If control of a gantry's lifting column is lost, two shock absorbers on the carriage must stop it. Design the block that holds them. The carriage's front face is the datum. The absorbers are upright, M25 x 1.5 over their whole 100 length, with axes 48 and 83 in front of that face. The column's side passes 22 to the left of both axes. Heights count from the rail's axis: the bodies reach from -80 to 20, and each needs an 8 high lock nut, one above the block and one below. The carriage offers holes for M10 screws from behind at heights -62 and -26 and an 8 mm dowel at -44, all in the absorbers' plane. The near absorber is struck downwards, the far one upwards, each with 125 J over 20 mm; downwards the weight adds 16 J. One per machine, 100 a year.

Spread evenly over the stroke, 125 J in 20 mm is 6.3 kN. The far absorber has the longer lever: 6.3 x 83 = 520 N m tries to tip the block off its face. With the top edge as pivot, the lower M10 takes about 11 kN, well inside its preload.

The block is milled from 6061-T6, 34 wide, 56 high and 101 deep. The width leaves 5 to the column and a 4.5 wall beside each thread. Between the threads stands a 10 web.

Both M25 threads run through the full height, so each absorber can be set and then locked by its nut. The M10 threads enter the back face 22 deep and end before the near absorber's bore. A dowel between them keeps the block from sliding under the blow.

The part in FreeCAD (millimetres):

```python
"""Stop block. Holds both shock absorbers; built about their middle plane, on the carriage's front."""

import FreeCAD as App
import Part
from FreeCAD import Vector

PITCH = {4: 0.7, 5: 0.8, 6: 1, 8: 1.25, 10: 1.5, 12: 1.75}
TAP_DRILL = {4: 3.3, 5: 4.2, 6: 5, 8: 6.8, 10: 8.5, 12: 10.2}
LEAD = 0.5  # lead-in chamfer
BLOCK_35 = dict(h=55, gap=7.5, w=70, body=70, flange=12, long=138, steel=106, holes=(72, 50), screw=8, deep=12)


def grid(us, vs):
    return [(u, v) for u in us for v in vs]


PLATE_T, PLATE_BACK = 20, -BLOCK_35["h"]  # the carriage's plate: its thickness between the seats for the guide blocks behind and in front, and its back, counted from the rail's seat
SHOULDER = 2
Z_SEAT = PLATE_BACK - PLATE_T
PLATE_FRONT = Z_SEAT - SHOULDER
ABSORBER = dict(d=25, pitch=1.5, long=100, rod=8, stroke=20, button=(18, 8), nut=(30, 8))
ABSORBER_X = 132
ABSORBERS_Y = (-125, -160)
STOP_WIDE, STOP_FRONT, STOP_Z = 34, -178, (-72, -16)
STOP_SCREWS, STOP_DOWEL = grid([ABSORBER_X], (STOP_Z[0] + 10, STOP_Z[1] - 10)), (ABSORBER_X, sum(STOP_Z) / 2)
BACK = Vector(0, 1, 0)
UP = Vector(0, 0, 1)


def moved(points, du, dv):
    return [(u + du, v + dv) for u, v in points]


def drilled(shape, points, way, d, deep):
    """Holes from points on the face that looks along way."""
    return shape.cut([Part.makeCylinder(d / 2, deep, p, way * -1) for p in points])


def chamfered(shape, points, way, d, size=LEAD):
    return shape.cut([Part.makeCone(d / 2 + size, d / 2 - 0.2, size + 0.2, p, way * -1) for p in points])


def bored(shape, points, way, d, deep):
    shape = drilled(shape, points, way, d, deep)
    return chamfered(shape, points, way, d)


def tapped(shape, points, way, size, deep):
    """A blind thread; the drill goes three pitches deeper."""
    shape = drilled(shape, points, way, size, deep)
    return drilled(shape, points, way, TAP_DRILL[size], deep + 3 * PITCH[size])


half, (low, high), front = STOP_WIDE / 2, STOP_Z, STOP_FRONT - PLATE_FRONT
stop = Part.makeBox(STOP_WIDE, -front, high - low, Vector(-half, front, low))
corners = [e for e in stop.Edges if e.BoundBox.ZLength > 1 and abs(e.CenterOfMass.y - front) < 0.01]
stop = stop.makeFillet(6, corners)

absorbers = [Vector(x, y, high) for x, y in moved(grid([0], ABSORBERS_Y), 0, -PLATE_FRONT)]
screws = [Vector(x, 0, z) for x, z in moved(STOP_SCREWS, -ABSORBER_X, 0)]
dowels = [Vector(x, 0, z) for x, z in moved([STOP_DOWEL], -ABSORBER_X, 0)]
stop = drilled(stop, absorbers, UP, ABSORBER["d"], high - low)
stop = tapped(stop, screws, BACK, 10, 22)
stop = bored(stop, dowels, BACK, 8, 16)

result = stop
Part.show(result)
```
